- Holds a flat display in the curved front skirt of a mobile base and trims the window round it.
- Datum: the skirt's inner face at the window's centre; x sideways, y up, z outward.
- Skirt: 2 mm sheet, curved about an upright axis, inner radius 750 mm. Window 78 wide, 42 high.
- Display: 45 g. Its screen, 69.6 × 37.6 mm, is centred on the window and stands 5.5 mm out of a flat case. The case spans x = ±40 and y = −20 to 24.
- The screen's face should lie behind the frame's face, so that passing loads don't scrape it.
- Room behind the skirt: x = ±54 above y = −13, narrowing to ±41 at y = −21.7. A lid closes it at y = 28.
- Indoors; light finger pressure.
- 100 a year.

A flat screen meets a curved skirt, so the frame is flat behind and curved where it touches the sheet. At 100 a year I print it in PETG rather than pay for a mould.

The body is 77.4 × 41.4 mm, 0.3 mm clear of the window all round. It reaches from z = −4 to 3, which puts its face 1 mm proud of the skirt at the middle. The display's case bonds to the back, so the screen ends at z = 1.5, sunk 1.5 mm.

The opening is 70 × 38 mm. Its left and right edges are bevelled by 2.5 mm, which eases the view from the side. Two ears reach x = ±50 and are curved at 750 mm radius, to be bonded inside the skirt. They thin from the curve but keep 2.3 mm at their ends.

Printed on its back, it has no overhang: the ears lie lowest and the opening only widens upward.

The part in build123d (millimetres):

```python
"""Display frame. Holds the flat display in the curved skirt. Its origin is on the skirt's inner face, to which its two ears are bonded."""

import math
from build123d import *

def both_sides(half):
    return [*half, *((-p[0], *p[1:]) for p in reversed(half))]


END_R = 750
SHEET = 2
DISPLAY_W = 78
DISPLAY_H = 42
SCREEN_W, SCREEN_H, SCREEN_AT, SCREEN_BEVEL, FRAME_FACE = 70, 38, 1.5, 2.5, SHEET + 1  # SCREEN_AT and FRAME_FACE are measured outward from the skirt's inner face
FRAME_BACK = -4
FRAME_HALF = 50
FRAME_TOP = 24


def eased(points):
    """The corners of an outline with their chamfers and radii: (start, point on the arc or None, end) for each."""
    out = []
    for k, (x, y, *edge) in enumerate(points):
        here, size = Vector(x, y), edge[0] if edge else 0
        back, on = ((Vector(*q[:2]) - here).normalized() for q in (points[k - 1], points[(k + 1) % len(points)]))
        half = math.radians(back.get_angle(on)) / 2
        reach = size if size >= 0 else -size / math.tan(half)
        middle = here - (back + on).normalized() * size * (1 / math.sin(half) - 1) if size < 0 else None
        out.append((here + back * reach, middle, here + on * reach))
    return out


def outline(points, plane=Plane.XY):
    corners = eased(points)
    with BuildSketch(plane) as sketch:
        with BuildLine():
            for (_, _, last), (start, middle, end) in zip(corners[-1:] + corners, corners):
                if (start - last).length > 1e-6:
                    Line(last, start)
                if middle is not None:
                    ThreePointArc(start, middle, end)
                elif (end - start).length > 1e-6:
                    Line(start, end)
        make_face()
    return sketch.sketch


def prism(points, start, end, plane=Plane.XY, mode=Mode.ADD):
    extrude(outline(points, plane.offset(start)), end - start, dir=plane.z_dir, mode=mode)


wide, high = DISPLAY_W / 2 - 0.3, DISPLAY_H / 2 - 0.3
with BuildPart() as part:
    prism(both_sides([(FRAME_HALF, -high / 2, -2), (FRAME_HALF, FRAME_TOP, -2)]), FRAME_BACK, 0)
    with Locations((0, 0, -END_R)):
        Cylinder(END_R, 2 * DISPLAY_H, rotation=(90, 0, 0), mode=Mode.INTERSECT)
    prism(both_sides([(wide, -high), (wide, high)]), FRAME_BACK, FRAME_FACE)
    prism(both_sides([(SCREEN_W / 2, FRAME_BACK), (SCREEN_W / 2, SCREEN_AT), (SCREEN_W / 2 + SCREEN_BEVEL, FRAME_FACE)]), -SCREEN_H / 2, SCREEN_H / 2, Plane.XZ, Mode.SUBTRACT)

result = part.part
```
